- Holds down the aft end of a tether anchor's base plate on an underwater vehicle.
- The plate is 4.76 mm thick and 44 mm wide. Datum: the middle of its aft edge, on its top face.
- Two 5.5 mm holes in the plate, 7 mm ahead of the edge and 29 mm apart, lead to M5 threads 14.5 mm deep in the block below.
- Upright cheeks begin 15 mm ahead of the edge. A round post, 17 mm across, leans aft over the middle, with its underside 24 mm above the plate at the cheeks.
- When the vehicle is hauled out, this end of the plate lifts with 366 N.
- 100 a year, in sea water.

Only 15 mm of plate is free between its edge and the cheeks, so the block is 14 mm long, and 42 mm wide to hold nearly the full width. It is milled from 6061-T6 and hard anodised.

Each of the two M5 screws carries 183 N, which is little for it. Counterbores of 9.5 × 5.5 mm sink the heads by 0.5 mm, so the tether's lead has nothing to catch on. They leave 2.25 mm of wall fore and aft. The heads stand clear of the leaning post on both sides, and a key reaches them from above.

The block is 18 mm high, so 12.5 mm remains under each head. With the plate that makes a grip of 17.3 mm, and a 30 mm screw reaches 12.7 mm into the thread. The upright corners have a radius of 2 mm. The top's outer edges are rounded to 1 mm, since square ones would chafe the tether's lead. The thinnest wall beside a counterbore, 1.75 mm at the block's ends, has room for that.

The part in FreeCAD (millimetres):

```python
"""Stop block. The origin is the middle of its underside, 7 mm ahead of the datum; x runs forward, y to port, z up."""

import FreeCAD as App
import Part
from FreeCAD import Vector

SIDES = (-1, 1)  # starboard, port
CLEARANCE = {2: 2.4, 2.5: 2.9, 3: 3.4, 4: 4.5, 5: 5.5, 6: 6.6}  # ISO 273
STOP_X = -37  # the screws' place from the middle of the plate, which is 44 ahead of its aft edge
STOP_PITCH = 29
STOP_BLOCK = (14, 42, 18)
STOP_SCREWS = [(STOP_X, side * STOP_PITCH / 2) for side in SIDES]
STOP_WELL = (9.5, 5.5)

length, width, height = STOP_BLOCK
stop = Part.makeBox(length, width, height, Vector(-length / 2, -width / 2, 0))
stop = stop.makeFillet(2, [e for e in stop.Edges if abs(e.CenterOfMass.z - height / 2) < 1e-3
                           and abs(e.Length - height) < 1e-3])
top_edges = [e for e in stop.Edges if abs(e.CenterOfMass.z - height) < 1e-3]
stop = stop.makeFillet(1, top_edges)  # spares the tether's lead
for _, y in STOP_SCREWS:
    hole = Part.makeCylinder(CLEARANCE[5] / 2, height + 2, Vector(0, y, -1))
    well = Part.makeCylinder(STOP_WELL[0] / 2, STOP_WELL[1] + 1, Vector(0, y, height - STOP_WELL[1]))
    stop = stop.cut(hole).cut(well)

result = stop
Part.show(result)
```
